Below the sliding hood of a bolt former, a fixed wall panel must keep oil splash inside and hold up the track on which the hood's near edge rolls. It stands on a flat steel deck 12.7 mm thick, fills a length of 780 mm between two neighbouring wall panels that continue the enclosure, and reaches the underside of the track 890 mm above the deck; the track is 22.2 mm wide and begins 17.3 mm behind the panel's outer face. The hood weighs about 130 kg, of which some 0.85 kN rests on this track, an inner walkway leaves 94 mm of depth behind the outer face, and 20 panels are needed a year.

This panel is a splash wall and a low support in one, so it is made as a shallow tray: 2.28 mm S235 sheet, laser-cut, folded on the brake and painted. At 20 a year a press tool would not pay.

All four edges are folded back 50 mm. The top flange passes right under the track, which ends 39.5 mm behind the face. The side flanges meet the neighbouring panels for welding, and stiffen the sheet against buckling. The hood itself asks little of it. The track spreads the load along the top flange, some 27 mm behind the sheet of the face, and so bends the sheet at the fold: 850 x 27/(780 x 2.28²/6) = 34 N/mm², against a yield point of 235. The straight push adds only 850/(780 x 2.28) = 0.5 N/mm² in the face. The flanges meet at the corners, where reliefs of 5.7 mm keep the bends apart and a weld closes the joint.

The foot flange has a single 11 mm hole at mid-length, for an M10 screw into the deck. One is enough because the panels are welded into a continuous wall, which keeps each of them upright.

The model, in CadQuery:

```python
"""Apron panel."""

import cadquery as cq

SHEET = 2.28
BASE_TOP = 300
BAY_X = -1260
FLANGE = 50
NEAR_TRACK_Z = 1190
CLEAR_OF = {4: 4.5, 5: 5.5, 6: 6.6, 8: 9, 10: 11, 12: 13.5, 16: 17.5, 20: 22, 24: 26, 30: 33, 36: 39}


def folded(plane, width, length, depth=FLANGE, t=SHEET):
    """Sheet with both sides folded up, bent at an inside radius of one thickness."""
    bend = 2 * t
    return (
        plane.moveTo(0, depth)
        .lineTo(0, bend)
        .tangentArcPoint((bend, 0), relative=False)
        .lineTo(width - bend, 0)
        .tangentArcPoint((width, bend), relative=False)
        .lineTo(width, depth)
        .lineTo(width - t, depth)
        .lineTo(width - t, bend)
        .tangentArcPoint((width - bend, t), relative=False)
        .lineTo(bend, t)
        .tangentArcPoint((t, bend), relative=False)
        .lineTo(t, depth)
        .close()
        .extrude(length)
    )


def tray(w, h, depth=FLANGE, t=SHEET):
    """A panel from the origin along x and z, its face at y = 0, all four edges folded toward +y; the flanges meet for a corner weld."""
    gap, relief = t + 0.2, 2.5 * t
    body = folded(cq.Workplane("XY", origin=(0, 0, relief)), w, h - 2 * relief, depth, t)
    body = body.union(folded(cq.Workplane("ZY", origin=(w - relief, 0, 0)), h, w - 2 * relief, depth, t))
    for x in (0, w - t):
        side = cq.Workplane("XY", origin=(x, relief, gap)).box(t, depth - relief, h - 2 * gap, centered=False)
        body = body.union(side)
    for z in (0, h - t):
        end = cq.Workplane("XY", origin=(gap, relief, z)).box(w - 2 * gap, depth - relief, t, centered=False)
        body = body.union(end)
    return body


APRON_SPLIT = -480
width, height = APRON_SPLIT - BAY_X, NEAR_TRACK_Z - BASE_TOP

# the panels are welded into one ring
foot_hole = cq.Workplane("XY").center(width / 2, 33).circle(CLEAR_OF[10] / 2).extrude(SHEET)

result = tray(width, height).cut(foot_hole)
```
